The user changes the CR2450 cell (24.5 x 5 mm) of a hand-held instrument through a slot in its floor, with a fingernail and no tools. This part carries the cell and closes the slot.

Measure from the floor's outer face and the cell's negative face. The cell stands on edge, its centre 16 mm up. The slot is 26.8 mm wide and runs from 0.1 to 6.1 mm in front of the negative face. Over its middle 23.5 mm it reaches 0.5 mm behind that face, to let the cell's cap through. On the negative side a rebate, 24.5 mm wide and 1 mm deep, reaches 1.1 mm behind that face. Two ledges flank the slot, their tops 7.5 mm up. The case's front lower edge is rounded at 10 mm radius, starting 2.5 mm in front of the negative face, with a 10 mm wide nail notch.

One spring contact presses down on the top of the rim, another on the negative face; leave both free. Room temperature, ethanol wipes, 2,000 a year.

Snapping in and out for years calls for a springy plastic, so the tray is moulded in acetal, drawn along the cell's axis.

The cell lies in a 24.6 mm nest with a 1 mm wall round it and 1 mm in front. The ring is cut off 9.3 mm above the cell's centre: the top of the rim is bare for its contact, yet the opening is too narrow for the cell to escape upwards. The negative side is open.

Two fingers, 0.8 mm thick, rise from the tray's floor beside the ring. Their barbs catch 0.5 mm over the ledges. Bending 6.2 mm of finger by that much strains it 1.5 x 0.8 x 0.5 / 6.2² = 1.6 %, which acetal bears. The barbs slope on both sides, so a pull releases them.

A groove 8 mm wide takes the nail, a lip fills the rebate, and the outside follows the case's 10 mm radius.

The model, in CadQuery:

```python
"""Tray. About the centre of the cell's minus face, 16 mm above the floor's outer face; y is up and z to the front. Two barbed fingers catch over ledges in the base; their ramps let go at a nail's pull."""

import math
import cadquery as cq

SPLIT = 23
FACE_Y = -11
FACE_Z = 32
FACE_LEAN = 15.5
DRAFT = math.tan(math.radians(1))
SEAM = [(-4, 10.3), (50, 10.3), (62, 10.9), (70, 12.4), (78, 15.2), (85, 18.6), (91, SPLIT), (96, 27.5)]
BELLY_R = 10
CELL_Y = -4.5
CELL_Z = 16
CELL_D = 24.5
CELL_T = 5
TRAY_R = 13.3
BARB_Z = 7.5
FACE_SLOPE = math.tan(math.radians(FACE_LEAN))


def face_y(z):
    """Where the sloping display face lies at height z."""
    return FACE_Y - FACE_SLOPE * (FACE_Z - z)


def box(x0, x1, y0, y1, z0, z1):
    return cq.Workplane("XY", origin=(x0, y0, z0)).box(x1 - x0, y1 - y0, z1 - z0, centered=False)


floor, barb, deep = -CELL_Z, BARB_Z - CELL_Z, CELL_T + 1

finger = (
    cq.Workplane("XY", origin=(0, 0, 0.2))
    .polyline([
        (TRAY_R - 0.8, floor), (TRAY_R, floor), (TRAY_R, barb - 0.1), (TRAY_R + 0.6, barb + 0.6),
        (TRAY_R + 0.6, barb + 0.8), (TRAY_R - 0.1, barb + 2), (TRAY_R - 0.8, barb + 2),
    ])
    .close()
    .extrude(deep - 0.2)
)

tray = (
    cq.Workplane("XY", origin=(0, 0, 0.2))
    .circle(TRAY_R)
    .extrude(deep - 0.2)
    .cut(box(-15, 15, 9.3, 19.3, 0, deep + 1))
    .union(box(-TRAY_R, TRAY_R, floor, floor + 2, 0.2, deep))
    .union(box(-6, 6, floor, floor + 5, 0.2, deep))
    .union(finger)
    .union(finger.mirror("YZ"))
    .union(box(0.2 - CELL_D / 2, CELL_D / 2 - 0.2, floor, floor + 1, -1, 1))
)

cell_r = (CELL_D + 0.1) / 2
tray = (
    tray
    .cut(cq.Workplane(obj=cq.Solid.makeCone(cell_r + DRAFT * CELL_T, cell_r, CELL_T)))
    .cut(box(-4, 4, floor + 1.4, floor + 2.4, deep - 1, deep))
)

belly = CELL_Y - face_y(SEAM[0][1]) - BELLY_R
belly_round = cq.Workplane("YZ", origin=(-16, floor + BELLY_R, belly)).circle(BELLY_R).extrude(32)
tray = tray.cut(box(-15, 15, floor, floor + 2, belly, deep).cut(belly_round))

result = tray
```
